- The plate that joins gear, motor and leg in an ankle drive of a walking aid; 60 a year.
- Datum: gear axis on the inboard face; x forward, y toward the knee, z outboard.
- Gear housing, inboard: spigot 87.98 mm, 1.3 high; six M4 on a 99 circle, one toward +x.
- Gear ring: 70 mm, its back at z = 3; twelve M3 on a 62 circle. A bearing cover with a 52.98 mm spigot closes the outboard side, with four M3 between those.
- Motor, inboard, at (-14.3, 90.3): three M4 pads at 40.5 mm radius, one toward -x. Its 32 mm pulley passes through. It shifts 3 mm along the line between the axes to tension the belt, which runs from z = 12.8.
- Leg clamp, inboard, x = 38: M6 at y = 120.5, 142.5 and 164.5; 5 mm dowels at 131.5 and 153.5, 8.5 deep in the plate.
- Cover, 2.9 mm tapping screws from inboard: (-40, 50), (36, 48), (23, 116). Socket plate, M4: (-46, 25), (-46, 41).
- Load: 65 Nm about the gear axis.

The gear only runs well if housing, ring and bearing cover share one axis. So the plate is milled from 7075, and their three bores (88, 70 and 53 mm) are cut from the inboard side in one set-up. The back is then faced.

It is 9 mm thick. The gear ring's seat takes 3 mm and leaves 6 mm for M3 threads, two diameters. The belt still clears the back by 3.8 mm.

The 65 Nm leave through the leg clamp. On dowels 22 mm apart that is 65 / 0.022 = 2.95 kN each, or 69 MPa on the 5 x 8.5 mm that each fills in the plate.

The motor's holes are slots, 4.5 mm wide with 3 mm of travel. It bears only on its three pads, so a 66 mm pocket between them goes 6 mm deep and saves about 30 g. The pocket runs out square at the plate's edge, which leaves no sharp slivers. A 46 mm hole lets the pulley through. The cover's screw heads sink into 9 mm counterbores.

CAD program (build123d, mm):

```python
"""Right ankle chassis. Its inboard face, the datum, lies at z = 77 here."""

import math
from collections import namedtuple
from functools import cache
from build123d import *

ANKLE_SKIRT = 22
BELL_NOSE = 88
BELL_PCD = 99
BELL_SCREWS = 6
READER_TURN = 30
Spiral = namedtuple("Spiral", "hub_r start relief twist inner outer")  # a spring's arm: its twist up to the stop, and the radii of its edges, in even steps from root to pad
SPIRAL_20 = Spiral(16, 94, 2.8, 5.5, (19.2, 19.4, 19.6, 21.8, 26, 30.9, 32.6, 33.6), (28, 25.3, 24.4, 25.5, 29.4, 33.7, 35.8, 37.3))
CHASSIS_IN, CHASSIS_OUT, SPLINE_Z, POCKET_Z = 77, 86, 80, 83
LID_TURN = 75
Gear = namedtuple("Gear", "size ratio d width pcd screw length pitch_d boss bore boss_pcd boss_screw proud hub shaft key key_h spiral grams")
GEAR_20 = Gear(20, 100, 70, 7.5, 62, 3, 33.5, 50.8, 32, 16, 24, 5, 4.7, 20.9, 9, 3, 1.4, SPIRAL_20, (130, 56, 84))
BELT_SPAN, BELT_TURN, MOTOR_TURN = 91.38, -9, 30
MOTOR_POCKET_D, POCKET_MOUTH = 66, 32  # the chassis' pocket over the motor, and its least width where it runs out at the edge
RIB_R = 40.5
FOOT_U, FOOT_W, FOOT_LENGTH, FOOT_PITCH = 38, 16, 61, 11  # where the leg clamp bolts on
SHELL_POSTS = {(-40, 50): 18, (36, 48): -80, (23, 116): -142}  # the cover's screws, each with an angle that this plate doesn't use
TAB_SCREWS = ((-46, 25), (-46, 41))
Cover = namedtuple("Cover", "rim outer outer_levels inner inner_levels screws skirt foot")
ANKLE_COVER = Cover(
    rim=((-3, 3, 66), (74, 2, 20), (68, 152, 22), (30, 164, 20), (-30, 118, 40)),
    outer=(((0, 0, 59), (28, 14, 32), (38, 150, 20), (28, 161, 18), (-27, 114, 41)), ((0, 0, 42), (16, 14, 26), (22, 122, 14), (10, 130, 14), (-18, 100, 30))),
    outer_levels=((68, 0), (75, 0), (80, 0.05), (82, 0.3), (83, 0.8), (86, 0.95), (93, 1), (99, 1.2), (103.6, 1.6), (104, 2)),
    inner=(((0, 0, 54), (66, 6, 14), (62, 150, 16), (28, 160, 16), (-27, 116, 37)), ((-20, 92, 26), (4, 96, 20), (24, 146, 12), (12, 150, 12), (-24, 116, 28))),
    inner_levels=((68, 0), (58, 0), (48, 0.02), (41, 0.16), (36, 0.55), (34.6, 1), (32, 1.3), (27, 1.56), (16, 1.8), (15, 2)),
    screws=((66, -12), (52, 44), (12, 168), (-50, 132), (-42, -42)), skirt=ANKLE_SKIRT, foot=112)
CLEAR = {3: 3.4, 4: 4.5, 5: 5.5, 6: 6.6}
Z = Vector(0, 0, 1)
STANDING = (Align.CENTER, Align.CENTER, Align.MIN)
MOTOR_AT = (BELT_SPAN * math.sin(math.radians(BELT_TURN)), BELT_SPAN * math.cos(math.radians(BELT_TURN)))


def polar(r, degrees):
    """The point at radius r, so many degrees from +y toward +x."""
    return r * math.sin(math.radians(degrees)), r * math.cos(math.radians(degrees))


def circle_of(pcd, count, start=0):
    return [polar(pcd / 2, start + 360 * k / count) for k in range(count)]


def patch(xs, ys, radius=0, mode=Mode.ADD):
    with Locations((sum(xs) / 2, sum(ys) / 2)):
        size = abs(xs[1] - xs[0]), abs(ys[1] - ys[0])
        RectangleRounded(*size, radius, mode=mode) if radius else Rectangle(*size, mode=mode)


def hull(*circles):
    """The face that a band encloses round circles (x, y, r), given anticlockwise."""
    pairs = list(zip(circles, [*circles[1:], circles[0]]))
    normals = [math.atan2(b[1] - a[1], b[0] - a[0]) - math.acos((a[2] - b[2]) / math.dist(a[:2], b[:2])) for a, b in pairs]
    on = lambda c, turn: (c[0] + c[2] * math.cos(turn), c[1] + c[2] * math.sin(turn))
    edges = []
    for k, (a, b) in enumerate(pairs):
        before, after = normals[k - 1], normals[k]
        edges.append(Edge.make_three_point_arc(on(a, before), on(a, before + (after - before) % math.tau / 2), on(a, after)))
        edges.append(Edge.make_line(on(a, after), on(b, after)))
    return Face(Wire(edges))


def pegs(d, points, way, length, mode=Mode.ADD):
    with Locations([Plane(p, z_dir=way) for p in points]):
        Cylinder(d / 2, length, align=STANDING, mode=mode)


def holes(d, points, way, depth, mouth=0):
    """Round holes from the points; mouth is the diameter of a 90 degree countersink or lead-in."""
    pegs(d, points, way, depth, Mode.SUBTRACT)
    if mouth:
        with Locations([Plane(p, z_dir=way) for p in points]):
            Cone(mouth / 2, d / 2, (mouth - d) / 2, align=STANDING, mode=Mode.SUBTRACT)


def level(points, z):
    return [(x, y, z) for x, y in points]


def foot_holes(start):
    """Screws and dowels of the leg clamp, in turn along y."""
    row = [(FOOT_U, start + FOOT_LENGTH / 2 + FOOT_PITCH * k) for k in range(-2, 3)]
    return row[::2], row[1::2]


def motor_screws():
    return [(MOTOR_AT[0] + x, MOTOR_AT[1] + y) for x, y in circle_of(2 * RIB_R, 3, MOTOR_TURN)]


def gear_mouth(gear):
    """The bore in the chassis through which the wave generator goes in, after both splines."""
    return round(gear.pitch_d) + 2


def lid_screws(gear):
    return circle_of(gear.pcd, 4, LID_TURN)


@cache
def chassis(gear, cover):
    screws, dowels = foot_holes(cover.foot)
    far, _, rear = motor_screws()
    corners = [(0, 0, 46), (*screws[-1], FOOT_W / 2), *([(*far, 7)] if far[1] > screws[-1][1] else []), (*rear, 7)]
    with BuildPart() as plate:
        with BuildSketch(Plane.XY.offset(CHASSIS_IN)) as plan:
            add(hull(*corners))
            Circle(BELL_PCD / 2 + 4)
            fillet([v for v in plan.vertices() if v.Y > 5 and abs(math.hypot(v.X, v.Y) - BELL_PCD / 2 - 4) < 0.01], 12)
        extrude(amount=CHASSIS_OUT - CHASSIS_IN)
        for d, z, mouth in ((BELL_NOSE, CHASSIS_IN + 1.5, BELL_NOSE + 0.6), (gear.d, SPLINE_Z, 0), (gear_mouth(gear), CHASSIS_OUT, 0)):
            holes(d, [(0, 0, CHASSIS_IN)], Z, z - CHASSIS_IN, mouth)
        holes(gear.screw, level(circle_of(gear.pcd, 12), CHASSIS_IN), Z, 10)
        holes(3, level(lid_screws(gear), CHASSIS_IN), Z, 10)
        holes(4, level(circle_of(BELL_PCD, BELL_SCREWS, READER_TURN), CHASSIS_IN), Z, 10)
        holes(CLEAR[6], level(screws, CHASSIS_IN), Z, 10)
        holes(5, level(dowels, CHASSIS_IN), Z, 10)
        holes(9, level(SHELL_POSTS, CHASSIS_IN), Z, POCKET_Z - CHASSIS_IN)
        holes(CLEAR[3], level(SHELL_POSTS, CHASSIS_IN), Z, 10)
        holes(CLEAR[4], level(TAB_SCREWS, CHASSIS_IN), Z, 10)
        with BuildSketch(Plane((*MOTOR_AT, CHASSIS_IN), x_dir=Vector(*corners[-2][:2]) - Vector(*rear), z_dir=Z)):  # open square to the edge, so that its walls end blunt
            Circle(MOTOR_POCKET_D / 2)
            patch((-POCKET_MOUTH / 2, POCKET_MOUTH / 2), (0, MOTOR_POCKET_D))
        extrude(amount=POCKET_Z - CHASSIS_IN, mode=Mode.SUBTRACT)
        holes(46, [(*MOTOR_AT, CHASSIS_IN)], Z, 10)
        with BuildSketch(Plane.XY.offset(CHASSIS_IN)):  # the motor slides to tension the belt
            with Locations(motor_screws()):
                SlotCenterToCenter(3, CLEAR[4], rotation=90 - BELT_TURN)
        extrude(amount=10, mode=Mode.SUBTRACT)
    return plate.part


result = chassis(GEAR_20, ANKLE_COVER)
```
